- Outer cover of a surgical robot's upper arm; keeps fluids off motors and a board.
- Datum: X along the arm's roll axis from the shoulder joint, Z to the outside of the elbow.
- Inside: metal blocks 20.5 mm wide, z −7.2 to 16, corners R8.5, x 20.1 to 62.4. Past y 4.1 and z 10.6 they are cut away along their whole length, for two cables. An end cap closes x 15.
- It slides on from the shoulder over the finished arm.
- The forearm folds into the inner side and needs a trough of R13 whose crest passes (x, z) 24.5, −9.4; 34, −4.7; 45.6, −0.8; 51, −9.4. Another piece lines that trough.
- Elbow axis: x 56.5, z −1.5. Link and gear cover need y −3 to 6 open below it, from x 46 on.
- A status light at x 35.5 must show, at the corner over the cables.
- Two arms pass a 52 mm port side by side. The blocks carry the payload.
- 100 a year.

Two arms share a 52 mm opening, so every tenth of width counts. The wall is 0.8 mm with 0.2 mm of play to the blocks, which makes the arm 22.5 × 25.2 mm with corners of R9.5. The payload goes through the blocks, so PA12 is stiff enough. Sintering gives the curved trough without a mould. But bare sintered nylon is porous, and at 0.8 mm it can let fluid seep through to the motors and the board. So the shell is vapour-smoothed inside and out before it is fitted, which closes its skin. Sanding or cutting would open the skin again, so any trimming comes before the smoothing.

The cover is a straight sleeve from x 15 to 62.7, open at both ends, because it has to slide over a wired arm. The forearm's trough is cut clean out of its inner side. A slot from y −3 to 6.1 leaves the link its way, and the inner corner is rounded about the elbow axis at 6.6 mm. The shoulder rim is rounded by 0.5 mm.

The light shines through a blind window, 3.5 × 1.2 mm: a pocket 0.7 mm deep, with 0.8 mm of nylon behind it. For this the wall is thickened inward by 0.7 mm, into the room that the blocks leave for the cables. It needs no pane and no seal.

The part in build123d (millimetres):

```python
"""Upper arm shell, of sintered PA12, vapour-smoothed inside and out to close its pores. Slides over the wired arm from the shoulder; beads of silicone seal it all round to the trough's lining, the end cap and the metal block at the elbow."""

import math
from collections import namedtuple
from build123d import *

DOWN = (0, 0, -1)
AHEAD = (1, 0, 0)
BACKLASH = 0.08
Gear = namedtuple("Gear", "module teeth shift width bore flat hub helix thinned topped recess", defaults=(0, 0, None, 0, BACKLASH, 0, None))
WHEEL_FLAT = 2.05
WORM_WHEEL = Gear(0.5, 19, 0, 3.4, 5, WHEEL_FLAT, helix=6.25)
WORM_D = 4.6


def pitch_radius(gear):
    return gear.module * gear.teeth / 2 / math.cos(math.radians(gear.helix))


UPPER_FROM, UPPER_TO, UPPER_W, UPPER_IN, UPPER_OUT, UPPER_R = 15, 62.7, 22.5, -8.2, 17, 9.5
ARM_WALL = 0.8
RIM_ROUND = 0.5
ELBOW_X, ELBOW_Z, LOBE_R = 56.5, -1.5, 6.7
SCOOP_R = 13
SCOOP = ((24.5, -9.4), (29.8, -6.8), (34, -4.7), (38.4, -2.6), (42, -1.3), (45.6, -0.8), (47.8, -1.9), (49, -4.5), (51, -9.4))
WINDOW_X, WINDOW_L, WINDOW_W, WINDOW_LEAN, WINDOW_DEPTH = 35.5, 3.5, 1.2, 52, 0.7
WORM_AT = (2.9, ELBOW_Z + pitch_radius(WORM_WHEEL) + WORM_D / 2)
FORK = (-2.6, 0)
WHEEL_SLOT = (1.1, 4.8)
ELBOW_LINK_T = 2.2
ELBOW_LINK_Y = sum(FORK) / 2
SIDE_GAP = 0.5
LINK_GAP = 0.6
LINK_WAY = (ELBOW_LINK_Y - ELBOW_LINK_T / 2 - LINK_GAP, ELBOW_LINK_Y + ELBOW_LINK_T / 2 + LINK_GAP)
WHEEL_WAY = (WHEEL_SLOT[0] - 0.2, WORM_AT[0] + WORM_WHEEL.width / 2 + SIDE_GAP)
HEEL_NOTCH = (46, -0.9)
STRAP_TO = WHEEL_WAY[1] + 0.9


def slab(x, y, z, mode=Mode.SUBTRACT):
    """A block between two values on each axis."""
    (x0, x1), (y0, y1), (z0, z1) = sorted(x), sorted(y), sorted(z)
    with Locations(((x0 + x1) / 2, (y0 + y1) / 2, (z0 + z1) / 2)):
        Box(x1 - x0, y1 - y0, z1 - z0, mode=mode)


def across(x):
    """The plane square to an arm, with the arm's Y and Z."""
    return Plane.YZ.offset(x)


def window(x, y, radius):
    """A rounded rectangle between two values on each axis."""
    with BuildSketch() as outline:
        with Locations((sum(x) / 2, sum(y) / 2)):
            RectangleRounded(abs(x[1] - x[0]), abs(y[1] - y[0]), radius)
    return outline.sketch


def upper_section(x, inset=0):
    return across(x) * window((inset - UPPER_W / 2, UPPER_W / 2 - inset), (UPPER_IN + inset, UPPER_OUT - inset), UPPER_R - inset)


def scoop(grow=0):
    """The hollow that the forearm folds into."""
    line = Edge.make_spline([(x, 0, z) for x, z in SCOOP])
    rims = []
    for k in range(17):
        way = line.tangent_at(k / 16)
        top = line.position_at(k / 16) + Vector(-way.Z, 0, way.X) * grow
        rims.append(Wire.make_circle(SCOOP_R + grow, Plane(top - Vector(0, 0, SCOOP_R + grow), x_dir=DOWN, z_dir=AHEAD)))
    return Solid.make_loft(rims)


def lobe_corner(radius):
    """What rounding about the elbow axis takes off the inner corner."""
    with BuildSketch() as corner:
        with Locations((ELBOW_X, ELBOW_Z)):
            Rectangle(20, 20, align=(Align.MIN, Align.MAX))
            Circle(radius, mode=Mode.SUBTRACT)
    return Plane.XZ * corner.sketch


lean = math.radians(WINDOW_LEAN)
slot = Plane((WINDOW_X, UPPER_W / 2 - UPPER_R, UPPER_OUT - UPPER_R), x_dir=AHEAD, z_dir=(0, math.sin(lean), math.cos(lean))).offset(UPPER_R - WINDOW_DEPTH)
outline = lambda more: slot * window((-WINDOW_L / 2 - more, WINDOW_L / 2 + more), (-WINDOW_W / 2 - more, WINDOW_W / 2 + more), 0.5 + more)
with BuildPart() as shell:
    extrude(upper_section(UPPER_FROM) - upper_section(UPPER_FROM, ARM_WALL), UPPER_TO - UPPER_FROM)
    fillet(shell.faces().sort_by(Axis.X)[0].outer_wire().edges(), RIM_ROUND)
    add(scoop(), mode=Mode.SUBTRACT)
    extrude(lobe_corner(LOBE_R - 0.1), UPPER_W, both=True, mode=Mode.SUBTRACT)
    slab((HEEL_NOTCH[0], UPPER_TO), (LINK_WAY[0], STRAP_TO + 0.1), (UPPER_IN, ELBOW_Z))  # for the link and the gear cover
    extrude(outline(ARM_WALL), -ARM_WALL)  # the window is blind
    extrude(outline(0), 1, mode=Mode.SUBTRACT)

result = shell.part
```
